A lift screw raises a model's head through a bronze nut. The nut must stand above the head's deck, and this piece carries it. The datum is the screw's axis at the deck's top.
1. The nut's flange rests 52 mm above the deck. The flange is 30 mm across, with two M3 screws 11.5 mm either side of the axis. The nut's body below it is 15.9 mm in diameter and 16 mm long.
2. The 4 mm deck has a 16 mm hole on the axis and two clearance holes for M3, also at 11.5 mm. Screws come from below.
3. At the bottom of the stroke, a 14 mm collar on the screw comes up inside until it meets the nut.
4. The drive pulls or pushes with 250 N, and with 500 N if the head jams.
5. Nothing else stands within 20 mm of the axis.
6. 20 a year.

Everything here lies on one axis, so a plain round post is enough. It is turned from 30 mm bar, the size of the nut's flange.

A 16 mm bore right through does two jobs. It centres the nut's 15.9 mm body at the top, and lets the 14 mm collar pass with 1 mm all round. A stepped bore would need a second tool and gain nothing.

The M3 threads sit midway in the wall, at 11.5 mm from the axis, with 2 mm of metal on both sides. They are blind and 8 mm deep at each end, 2.7 diameters, because aluminium threads need the length: a jam puts 250 N on each screw.

Aluminium is stiff enough and keeps the moving head light. Both ends are faced, so that the nut stands square to the deck and doesn't bind on the screw. The threads are tapped in a jig.

CAD program (FreeCAD, mm):

```python
"""Nut tower."""

import math

import FreeCAD as App
import Part
from FreeCAD import Vector

Z = Vector(0, 0, 1)
SIDES = (-1, 1)
PITCH = {2: 0.4, 3: 0.5, 4: 0.7, 5: 0.8, 6: 1, 8: 1.25, 10: 1.5, 15: 1}  # ISO coarse threads, and the fine one of a KM2 bearing nut
LEAD_IN = 0.4
TOWER_D, TOWER_H, TOWER_BORE, TOWER_SCREW_U = 30, 52, 16, 11.5


def drill(part, at, along, d, depth):
    """A blind tapped hole made from the point at, along a direction. It ends in the drill's point."""
    core = d - PITCH[d]
    drilled = depth + 3 * PITCH[d]  # Depth of the drill's full diameter.
    part = part.cut(Part.makeCylinder(d / 2, depth, at, along))
    part = part.cut(Part.makeCylinder(core / 2, drilled, at, along))
    point = Part.makeCone(core / 2, 0, core / 2 / math.tan(math.radians(59)), at + along * drilled, along)
    return part.cut(point)


TOWER_SCREWS = [(s * TOWER_SCREW_U, 0) for s in SIDES]
TOWER_HOLES = [(Vector(*p, z), way, 3, 8) for z, way in ((0, Z), (TOWER_H, Z * -1)) for p in TOWER_SCREWS]

tower = Part.makeCylinder(TOWER_D / 2, TOWER_H)
tower = tower.cut(Part.makeCylinder(TOWER_BORE / 2, TOWER_H))
rims = [e for e in tower.Edges if abs(e.CenterOfMass.z - TOWER_H) < 1e-4]
tower = tower.makeChamfer(LEAD_IN, rims)
for hole in TOWER_HOLES:
    tower = drill(tower, *hole)

result = tower
Part.show(result)
```
